Four uprights carry the head of a delivery robot above its locker. Each year 8,000 are needed.

- Each stands between two level steel plates, 552 mm apart. The lower plate is 4 mm thick, the upper one 2 mm. One M5 × 12 screw comes through each plate into the upright's end.
- A side plate lies flat against one face and is held by M5 screws 18 and 448 mm above the lower end.
- On two of the four, a small lug is also held by M5 on a neighbouring face, 43 mm up.
- A person may push the head sideways with 80 N; the four share it.
- Room in plan: 25 × 25 mm.

Fixings sit on different faces and at different heights, yet all four uprights should be the same part. A slotted profile settles that: M5 slot nuts slide to any height on any face, so no side holes are drilled and there is no left or right.

I take stock 20 × 20 mm aluminium profile with 6 mm slots, sawn to 552 mm. Its 4.2 mm core hole is already the right size for M5, so each end only needs tapping, 14 mm deep. The screws reach in 8 mm at the foot and 10 mm at the head.

Strength is no issue. A quarter of the push, 20 N, over the full length gives 11 N m. The section's modulus is about 740 mm³, so that is some 15 MPa, before the side plates help.

CAD program (OpenSCAD, mm):

```openscad
// Post.

$fn = 96;

PLATE = 4;
BRIDGE_Z = 333;
BRIDGE_TOP = BRIDGE_Z + PLATE;
HEAD_Z = 889;
POST = 20;
POST_BORE = 4.2;
POST_THREAD = 14;
POST_THREAD_D = 5;
POST_SLOT = [[10, 3.1], [8.2, 3.1], [8.2, 5.5], [6.7, 5.5], [4, 2.8]];
POST_LENGTH = HEAD_Z - BRIDGE_TOP;

eps = 0.01;


module post_slot() {
    mouth = [POST_SLOT[0][0] + eps, POST_SLOT[0][1]];
    side = concat([mouth], [for (i = [1 : len(POST_SLOT) - 1]) POST_SLOT[i]]);
    polygon(concat(side, [for (i = [len(side) - 1 : -1 : 0]) [side[i][0], -side[i][1]]]));
}


module post_section() {
    difference() {
        offset(r = 1.5) square(POST - 2 * 1.5, center = true);
        for (a = [0 : 90 : 270]) rotate(a) post_slot();
        circle(d = POST_BORE);
    }
}


// a tapped hole is drawn at its thread's diameter
difference() {
    linear_extrude(POST_LENGTH) post_section();
    for (z = [-eps, POST_LENGTH - POST_THREAD])
        translate([0, 0, z]) cylinder(d = POST_THREAD_D, h = POST_THREAD + eps);
}
```
